Six pivots in a bag gripper should share one pin, 720 a year, that a fitter can pull with simple tools. Four of them join an air cylinder's fork, 26 mm wide with 12 mm holes and a 12.4 mm slot, to a 10 mm eye with a 12 mm bush, under 1.6 kN. In the other two, a 10 mm bushed link and a 1 mm shim lie against a 15 mm crank bored 12 mm, and the link pulls sideways with up to 3.8 kN.

Both joints are 26 mm thick, so one length under the head suits them all. The head is 18 mm across and 4 mm thick, and the shank is 31 mm long. A groove 26.2 mm from the head takes a DIN 6799 clip of size 9, which comes off with a screwdriver and leaves 0.2 mm of end play.

The link joint is the harder one, since the pin is held on one side only. The link's middle lies 6 mm from the crank, so 3.8 kN bends the pin with 23 Nm, about 136 MPa in an 11.95 mm shank. C45 takes that without hardening. The groove, only 9 mm across, lies beyond the loaded length.

The shank is 0.05 mm under 12 mm, so it slides in by hand, and its tip is chamfered. Pins are turned, grooved and parted off 18 mm bright bar, whose surface stays on the head.

CAD program (CadQuery, mm):

```python
"""Cylinder pin."""

import cadquery as cq

LEAD_IN = 0.5
PIN_D = 12
FORK_W = 26

PIN_HEAD_D, PIN_HEAD_T, PIN_L, PIN_PLAY, CLIP_GROOVE_D, CLIP_GROOVE_W = 18, 4, 31, 0.05, 9, 1.15  # groove for a DIN 6799 9 clip
CLIP_AT = FORK_W + 0.2

r = (PIN_D - PIN_PLAY) / 2
result = (
    cq.Workplane("XZ")
    .polyline([
        (0, PIN_HEAD_T),
        (0, -PIN_L),
        (r - LEAD_IN, -PIN_L),
        (r, LEAD_IN - PIN_L),
        (r, -CLIP_AT - CLIP_GROOVE_W),
        (CLIP_GROOVE_D / 2, -CLIP_AT - CLIP_GROOVE_W),
        (CLIP_GROOVE_D / 2, -CLIP_AT),
        (r, -CLIP_AT),
        (r, 0),
        (PIN_HEAD_D / 2, 0),
        (PIN_HEAD_D / 2, PIN_HEAD_T),
    ])
    .close()
    .revolve(360, (0, 0, 0), (0, 1, 0))
)
```
